A ball-shaped air muscle bends the shoulder of an inflatable arm. Its cover is a row of gores from one end of a hinge to the other; this one is fourth of six.

- Datum: the hinge's middle. Both side seams are ovals in planes through the hinge line, 28° apart. The first is 61 mm from the hinge at its middle, the second 70 mm.
- Both seams end 58 mm to each side of the middle, 23 and 26 mm from the hinge, under flat end caps that need 10 mm to sew on.
- The third gore brings its own allowance under the first seam. The fifth brings none to the second; it is 32 mm wide in the middle and 12 mm at its ends.
- Pressure is 3.5 bar. A film bladder leans on the inside.
- The muscle folds up when empty.
- Five a year.

The gore carries at most about 0.35 × 70 = 25 N/mm. Sailcloth of 0.4 mm bears 120, and its seams 70, yet it still folds when the muscle empties.

At every height the line from seam to seam keeps the same direction. The gore therefore bends one way only and can be cut flat, with no darts. It is 33 mm wide in the middle and 12 mm at the ends, with edges of 147 and 155 mm.

Only the second edge has an allowance, since the third gore already brings one to the first. It is clipped into 16 flaps, so that it can follow the curve under the fifth gore. The flaps are 10 mm long in the middle and about 6 mm at the ends, half the width of the gore that they lie under. Each end runs on by 10 mm and folds in under its cap.

The part in CadQuery (millimetres):

```python
"""Lift gore D."""

import math
import cadquery as cq

LIFT_BEND = 60
MUSCLE_CLOTH = 0.4  # 120 N/mm, of which a muscle takes 30
LAP = 10
FOLD, TIGHT_FOLD = 1, 0.5  # inside radius of a fold, and of a seam allowance
NOTCH = 1.5


class Chisel:
    """The end of a link: its radius, and the slope of its two faces."""

    def __init__(self, radius, bevel):
        self.radius, self.bevel = radius, bevel


ROOT_CHISEL = Chisel(63, 33)
SHOULDER_CHISEL = Chisel(61, 51)


class Flexor:
    """A ball of gores in the wedge outside a bend, as cut square to the hinge through its middle."""

    def __init__(self, gap, half, seams):
        self.gap = gap  # angle from its first wall to its second
        self.half = half  # half the hinge's length
        self.seams = seams  # share of the gap, and distance from the hinge


def flexor(bend, before, after, seams):
    return Flexor(180 + bend - before.bevel - after.bevel, min(before.radius, after.radius), seams)


LIFT_FLEXOR = flexor(
    LIFT_BEND, ROOT_CHISEL, SHOULDER_CHISEL,
    seams=((0, 110), (0.2, 85), (0.36, 75), (0.48, 61), (0.66, 70), (0.83, 69), (1, 68)),
)
GORE_STEPS, GORE_RISE, GORE_FOLD = 16, 68, 4  # a gore bends between the flaps of its allowance, up to this angle on each side of its middle
CAP_DROP = 3  # a flat cap gathers the gores' ends, this far short of each end of the hinge


def polar(angle, radius=1):
    return cq.Vector(radius * math.cos(math.radians(angle)), radius * math.sin(math.radians(angle)), 0)


class Facet:
    """A flat of a folded panel, on the middle of its cloth."""

    def __init__(self, crease, rim, radius=TIGHT_FOLD):
        self.crease = crease  # start and end of the fold that it hangs on, if any
        self.rim = rim  # anticlockwise from that start to that end: corners, and the facets that hang on this one
        self.radius = radius


def facing(facet):
    corners = [*facet.crease[::-1], *(point for item in facet.rim for point in (item.crease if isinstance(item, Facet) else [item]))]
    return sum((p.cross(q) for p, q in zip(corners, corners[1:] + corners[:1])), cq.Vector()).normalized()


def fold(facet, flap, thickness):
    """The angle by which a flap turns up from a facet, and the lengths that the rounded fold takes from each."""
    along, up = (flap.crease[1] - flap.crease[0]).normalized(), facing(facet)
    out, onward = along.cross(up), along.cross(facing(flap))
    angle = math.atan2(onward.dot(up), onward.dot(out))
    setback = (flap.radius + thickness / 2) * math.tan(abs(angle) / 2)
    return math.degrees(angle), out * setback, onward * setback


def polygon_face(points):
    return cq.Face.makeFromWires(cq.Wire.makePolygon(points, close=True))


def flats_and_folds(facet, thickness, setback=cq.Vector()):
    up, outline = facing(facet), [point + setback for point in facet.crease[::-1]]
    half = up * (thickness / 2)
    for item in facet.rim:
        if isinstance(item, Facet):
            angle, before, after = fold(facet, item, thickness)
            p, q = (point - before for point in item.crease)
            pivot = p + up * math.copysign(item.radius + thickness / 2, angle)
            yield cq.Solid.revolve(polygon_face([p - half, q - half, q + half, p + half]), abs(angle), pivot, pivot + (p - q) * angle)
            yield from flats_and_folds(item, thickness, after)
            outline += [p, q]
        else:
            outline.append(item)
    yield cq.Solid.extrudeLinear(polygon_face([point - half for point in outline]), up * thickness)


def ladder(rungs, rights):
    """A row of facets. Each rung is a fold: its right end, its left end and its radius. The flaps on the right are listed by the facet's number."""
    onward = list(rungs[-1][:2])
    for k, (right, left, radius) in reversed(list(enumerate(rungs[:-1]))):
        onward = [Facet((right, left), [*rights.get(k, ()), *onward], radius)]
    return onward[0]


def slid(point, way, shift):
    """A point, moved along a way until it has come as far as the shift in that one's direction."""
    return point + way * (shift.dot(shift) / way.dot(shift))


def tab(start, end, ways, under, back, clip=NOTCH / 2):
    """One flap of a clipped allowance, with its two sides. To lie under the cloth that it meets, its fold moves along back."""
    along = (end - start).normalized()
    roots, sink = (start + along * clip, end - along * clip), along.cross(ways[0]).normalized() * under
    return Facet(tuple(slid(root, back, sink) for root in roots), [root + way + sink for root, way in zip(roots, ways)])


def meridian(muscle, middle):
    """The points of an oval from cap to cap."""
    height = (muscle.half - CAP_DROP) / math.sin(math.radians(GORE_RISE))
    rises = [polar(GORE_RISE * (2 * k / GORE_STEPS - 1)) for k in range(GORE_STEPS + 1)]
    return [middle * rise.x + cq.Vector(0, 0, height * rise.y) for rise in rises]


def seam_points(muscle, k, origin=0):
    """Along one seam, with x toward the seam named as origin."""
    share, reach = muscle.seams[k]
    return meridian(muscle, polar((share - muscle.seams[origin][0]) * muscle.gap, reach))


def tangents(points):
    return [(points[min(k + 1, GORE_STEPS)] - points[max(k - 1, 0)]).normalized() for k in range(GORE_STEPS + 1)]


def flapped_edge(muscle, k):
    """The ends of a gore's folds along its second seam, and the flaps between them, which lie inside the next gore."""
    own, seam, other = (seam_points(muscle, number, k) for number in (k, k + 1, k + 2))
    back, onward = ((points[0] - seam[0]).normalized() for points in (own, other))
    inward = [way.cross(onward).normalized() for way in tangents(seam)]
    ways = [onward * min(LAP, (far - point).Length / 2) for point, far in zip(seam, other)]
    flaps = {step: [tab(*seam[step : step + 2], ways[step : step + 2], MUSCLE_CLOTH, back)] for step in range(GORE_STEPS)}
    return [slid(point, back, up * MUSCLE_CLOTH) + back * TIGHT_FOLD for point, up in zip(seam, inward)], flaps


def covering_edge(muscle, k):
    """The ends of a gore's folds along its first seam. An edge without flaps covers those of the gore before."""
    own, seam, other = (seam_points(muscle, number, k) for number in (k + 1, k, k - 1))
    back, onward = ((points[0] - seam[0]).normalized() for points in (own, other))
    folds = [slid(point, onward, way.cross(back).normalized() * MUSCLE_CLOTH) for point, way in zip(seam, tangents(seam))]
    return [point + back * ((start - point).dot(back) + FOLD) for point, start in zip(seam, folds)]


def gore(muscle, k):
    """It bends one way only, so it is cut flat. Its ends fold in under the caps."""
    (rights, flaps), lefts = flapped_edge(muscle, k), covering_edge(muscle, k)
    rungs = [(right, left, GORE_FOLD if 0 < step < GORE_STEPS else FOLD) for step, (right, left) in enumerate(zip(rights, lefts))]
    first, last = ((*(point - cq.Vector(point.x, point.y, 0).normalized() * LAP for point in rung[:2]), FOLD) for rung in (rungs[0], rungs[-1]))
    return ladder([first, *rungs, last], {step + 1: items for step, items in flaps.items()})


facet = gore(LIFT_FLEXOR, 3)
thickness = MUSCLE_CLOTH

piece, *others = flats_and_folds(facet, thickness)

result = cq.Workplane(obj=piece.fuse(*others).clean())
```
